- One of four upright legs of a welded pedestal that carries a 170 kg welding robot on a moving carriage.
- Leg axes stand on the corners of a 380 mm square.
- Heights from the top of the foot plate: the underside of the pedestal's top plate is at 418 mm. Cross rails, cut to fit between the legs, are welded on at 194 to 254 mm and at 358 to 418 mm. A 6 mm gusset, 90 mm high, is welded to one outer face at the foot.
- Worst loads, when an arm joint runs into its stop: 15 kN along the leg, up or down. When the swivel does: 4 kN sideways in any direction, between foot and lower rail. Treat the foot as hinged.
- Indoors, with spatter and dust; coated together with the pedestal.
- 400 a year. No money for tooling.

Sideways load governs. Over the free 194 mm between foot and lower rail, 4 kN makes 776 N m, and it can act across the leg's corners. A closed square tube is equally strong along both sides and gives the rails flat faces to weld to.

I take 60 x 60 x 4 in S235, sawn square to 418 mm. Its second moment is about 436,000 mm⁴. Across the corners, 39 mm from the middle, the stress is 776,000 x 39 / 436,000 = 69 MPa. The 15 kN along the leg adds 15,000 / 855 = 18 MPa. Even together they stay far below the steel's 235 MPa.

The side equals the height of the rails, so the frame is one section throughout. There are no holes or cut-outs: everything is welded on, and the saw cut is the only operation.

The part in CadQuery (millimetres):

```python
"""Pedestal leg."""

import cadquery as cq

BASE_Z = 800  # base face above the floor
CARRIAGE_TOP = 350
LEG = 60
LEG_WALL = 4
TOP_T = 20
SHOE_T = 12

LENGTH = BASE_Z - TOP_T - CARRIAGE_TOP - SHOE_T  # sawn along x, about its middle

bore = (
    cq.Workplane("XY")
    .box(LENGTH, LEG - 2 * LEG_WALL, LEG - 2 * LEG_WALL)
    .edges("|X")
    .fillet(LEG_WALL)
)
leg = (
    cq.Workplane("XY")
    .box(LENGTH, LEG, LEG)
    .edges("|X")
    .fillet(2 * LEG_WALL)
    .cut(bore)
)

result = leg
```
